- Carries the free pulley of a toothed belt in a gripper. Datum: the outer face of the bearing block on the side away from the pulley.
- Two 6004 ball bearings (20 × 42 × 12) sit in the block, flush with its faces at 0 and 50 mm.
- A 3 mm spacer ring follows, then a pulley 26 mm wide from 53 to 79 mm. A keyless clamp with a 20 mm bore holds the pulley.
- The axle goes in from the datum side and must not pass through.
- Belt load: up to 2.9 kN across, at the pulley's middle.
- Turns only when the gripper changes width.
- 400 a year.

The pulley overhangs, so bending at the nearer bearing decides the material. From the pulley's middle to that bearing's middle is 22 mm: 2.9 kN × 22 mm = 64 N m, or 82 MPa in a 20 mm shaft. C45 bears that well without hardening.

The shaft is one plain diameter of 19.99 mm, which suits the bearings and the clamp alike, and it ends flush with the pulley at 79 mm. It needs no keyway or thread, because the clamp grips a smooth shaft. A collar of 26 by 5 mm at the other end rests on the first bearing's inner ring. Pulley and spacer close up against the second, so the axle is held both ways. It is turned on the centre and blackened.

The part in FreeCAD (millimetres):

```python
"""Idler axle, along z: the brief's datum lies at z = 26, and the pulley toward +z."""

import FreeCAD as App
import Part
from FreeCAD import Vector

LEAD = 1  # lead-in chamfer
SHAFT_D = 20
PULLEY_W = 26
LONG_BELT_Y = -92
BLOCK_Y = (-76, -26)
AXLE_BEARING, AXLE_COLLAR_D = (SHAFT_D, 42, 12), 26  # 6004


def spun(profile):
    """A body of revolution about z, from (radius, z) points."""
    points = [Vector(r, 0, z) for r, z in profile]
    face = Part.Face(Part.makePolygon(points + points[:1]))
    return face.revolve(Vector(0, 0, 0), Vector(0, 0, 1), 360)


def axle(outer_belt):
    """Steps of a pulley axle: its lowest z, then (diameter, up to z)."""
    return [-BLOCK_Y[1] - 5, (AXLE_COLLAR_D, -BLOCK_Y[1]), (AXLE_BEARING[0] - 0.01, PULLEY_W / 2 - outer_belt)]


IDLER_AXLE = axle(LONG_BELT_Y)
bottom, (collar_d, shoulder), (shaft_d, top) = IDLER_AXLE
collar_r, shaft_r = collar_d / 2, shaft_d / 2

result = spun([
    (0, bottom),
    (collar_r - LEAD, bottom),
    (collar_r, bottom + LEAD),
    (collar_r, shoulder - LEAD),
    (collar_r - LEAD, shoulder),
    (shaft_r, shoulder),
    (shaft_r, top - LEAD),
    (shaft_r - LEAD, top),
    (0, top),
])
Part.show(result)
```
